Design the front half of a small camera housing that tilts 90° up and down in the nose of a toy quadcopter, 100,000 a year. The datum is the tilt axis. The rear half meets this part in the plane of that axis, with an outline of 17.5 x 20.2 mm and 4.6 mm corners. It brings two 1.2 mm screws, 3.3 mm either side of centre and 6.3 mm below, which reach 4.6 mm forward, and two 1.3 mm pegs at the same places above. Two fixed 6 mm trunnions enter from the sides, with shoulders 17.8 mm apart. The camera is 8 mm square from 4.1 to 6.9 mm ahead of the axis, with a 6.8 mm barrel on to 10.8 mm. A servo 6.2 mm high fills the space behind it, from 3.1 mm ahead of the axis, and stalls at 7.5 mN·m. An 8.7 mm window in an 11.5 mm trim ring covers the lens. The picture's horizon must stay level.

With the joint on the tilt axis, each half carries half of both trunnion bores, and everything inside this half can be formed by one core. I mould it in black ABS with walls of about 1 mm at the joint, which thicken to about 1.8 mm near the front. Ahead of their holes the four bosses are solid and run into the wall, over 4 mm deep in all, so sinks may show on the outside there. The outside narrows from 17.5 to 14.2 mm over its 12.6 mm length, so it leaves the cavity easily.

The camera's body seats on the end of a tube around its barrel. Four ribs, two above and two below, leave it only a few hundredths of a millimetre, which keeps the horizon level. The trunnion bores are 6.2 mm, for 0.2 mm of play. Screw pilots are 0.95 mm and run 0.6 mm past the screws' tips; the peg holes are 1.4 mm. The front face is dished 1.1 mm toward an 11.7 mm recess for the trim ring, and the rim around the dish stands ahead of the lens and takes the knocks.

CAD program (FreeCAD, mm):

```python
"""Pod front."""

import math

import FreeCAD as App
import Part
from FreeCAD import Vector

WALL = 1.0
DRAFT = 1.0
PILOT_D = 0.95
BOSS_D = 3.2
MID_SCREW = 6
TIP_ROOM = 0.6
LEAD_IN = 0.4
POD_FRONT = [(0, 8.75, 10.1, 4.6), (-4, 8.5, 9.75, 4.5), (-8.5, 7.9, 8.8, 4.1), (-12.6, 7.1, 7.5, 3.6)]
BEZEL_D = 11.5
LENS_SEAT_Y = -11
TRUNNION_D = 6
POD_PIN_X, POD_PIN_Z, POD_PEG_D, POD_SEAT_Y = 3.3, 6.3, 1.4, 1.4
CAMERA_W, CAMERA_Y, BARREL_D = 8, (-6.9, -4.1), 6.8


def oblong(x0, x1, z0, z1, y, r=0):
    """A rectangle in (x, z) at one y, with corner radius r."""
    if not r:
        return Part.makePolygon([Vector(x, y, z) for x, z in ((x0, z0), (x1, z0), (x1, z1), (x0, z1), (x0, z0))])
    corners = [(x1 - r, z0 + r, -90), (x1 - r, z1 - r, 0), (x0 + r, z1 - r, 90), (x0 + r, z0 + r, 180)]
    arcs = []
    for x, z, start in corners:
        angles = [math.radians(start + a) for a in (0, 45, 90)]
        arcs.append([Vector(x + r * math.cos(a), y, z + r * math.sin(a)) for a in angles])
    edges = []
    for i, arc in enumerate(arcs):
        edges.append(Part.LineSegment(arcs[i - 1][2], arc[0]).toShape())
        edges.append(Part.Arc(*arc).toShape())
    return Part.Wire(edges)


def across(profile, x0, x1):
    """A side profile in (y, z), drawn from x0 to x1."""
    points = [Vector(x0, y, z) for y, z in profile]
    return Part.Face(Part.makePolygon(points + points[:1])).extrude(Vector(x1 - x0, 0, 0))


def along(x0, x1, z0, z1, r, wide_y, narrow_y, draft):
    """A front oblong in (x, z), drafted from its wide end to its narrow end."""
    inset = abs(narrow_y - wide_y) * math.tan(math.radians(draft))
    wide = oblong(x0, x1, z0, z1, wide_y, r)
    narrow = oblong(x0 + inset, x1 - inset, z0 + inset, z1 - inset, narrow_y, r - inset if r else 0)
    return Part.makeLoft([wide, narrow], True, True)


def both(*shapes):
    return [s for shape in shapes for s in (shape, shape.mirror(Vector(0, 0, 0), Vector(1, 0, 0)))]


def pod_skin(rows, t=0, length=None):
    """One half of the camera pod, lofted along y from the pivot."""
    squeeze = (length or abs(rows[-1][0]) - t) / abs(rows[-1][0])
    sections = [oblong(t - w, w - t, t - h, h - t, y * squeeze, r - t) for y, w, h, r in rows]
    return Part.makeLoft(sections, True, False, False, 8)


POD_SCREWS, POD_PEGS = ([(x, z) for x in (-POD_PIN_X, POD_PIN_X)] for z in (-POD_PIN_Z, POD_PIN_Z))


def y_pin(at, d, wide_y, narrow_y, draft=0):
    length = abs(narrow_y - wide_y)
    if draft:
        pin = Part.makeCone(d / 2, d / 2 - length * math.tan(math.radians(draft)), length)
    else:
        pin = Part.makeCylinder(d / 2, length)
    turn = 90 if narrow_y < wide_y else -90
    pin.Placement = App.Placement(Vector(at[0], wide_y, at[1]), App.Rotation(Vector(1, 0, 0), turn))
    return pin


def x_pin(d, x0, x1):
    pin = Part.makeCylinder(d / 2, x1 - x0)
    pin.Placement = App.Placement(Vector(x0, 0, 0), App.Rotation(Vector(1, 1, 1), 120))
    return pin


def camera_pads():
    """Four ribs above and below the camera's square body keep its horizon level."""
    z, end_y = CAMERA_W / 2 + 0.03, CAMERA_Y[1] - 0.3
    side = [(POD_FRONT[-1][0], z - 0.1), (CAMERA_Y[0], z - 0.02), (end_y - 0.6, z), (end_y, z + LEAD_IN), (end_y, POD_PIN_Z), (POD_FRONT[-1][0], POD_PIN_Z)]
    rib = along(POD_PIN_X - 1.4, POD_PIN_X + 0.5, -CAMERA_W, CAMERA_W, 0, POD_FRONT[-1][0], 0, 0.6)
    return [pad for s in (1, -1) for pad in both(across([(y, s * h) for y, h in side], 0, CAMERA_W).common(rib))]


face_y, w, h, r = POD_FRONT[-1]

# The barrel sleeve's seam lies inside a camera pad
sleeve = y_pin((0, 0), BARREL_D + 2.6, face_y, CAMERA_Y[0], DRAFT).rotated(Vector(0, 0, 0), Vector(0, 1, 0), -63)
room = pod_skin(POD_FRONT, WALL + 0.05, -LENS_SEAT_Y - WALL)
room = room.cut([sleeve] + [y_pin(at, BOSS_D + 0.25, face_y, 0, 0.6) for at in POD_SCREWS + POD_PEGS])
room = room.cut(camera_pads())

dish = y_pin((0, 0), 2 * h + 2, face_y, face_y + 1.1, 68)
dish = dish.common(along(0.8 - w, w - 0.8, 0.8 - h, h - 0.8, r - 0.7, face_y, 0, 10))

half = pod_skin(POD_FRONT).cut(
    [room, dish, y_pin((0, 0), BEZEL_D + 0.2, face_y - 1, LENS_SEAT_Y), y_pin((0, 0), BARREL_D + 0.25, CAMERA_Y[0], face_y, 0.8),
     x_pin(TRUNNION_D + 0.2, -10, 10),
     *(y_pin(at, PILOT_D, 0, POD_SEAT_Y - MID_SCREW - TIP_ROOM) for at in POD_SCREWS), *(y_pin(at, POD_PEG_D, 0, -7, 0.5) for at in POD_PEGS)])

result = half.removeSplitter()
Part.show(result)
```
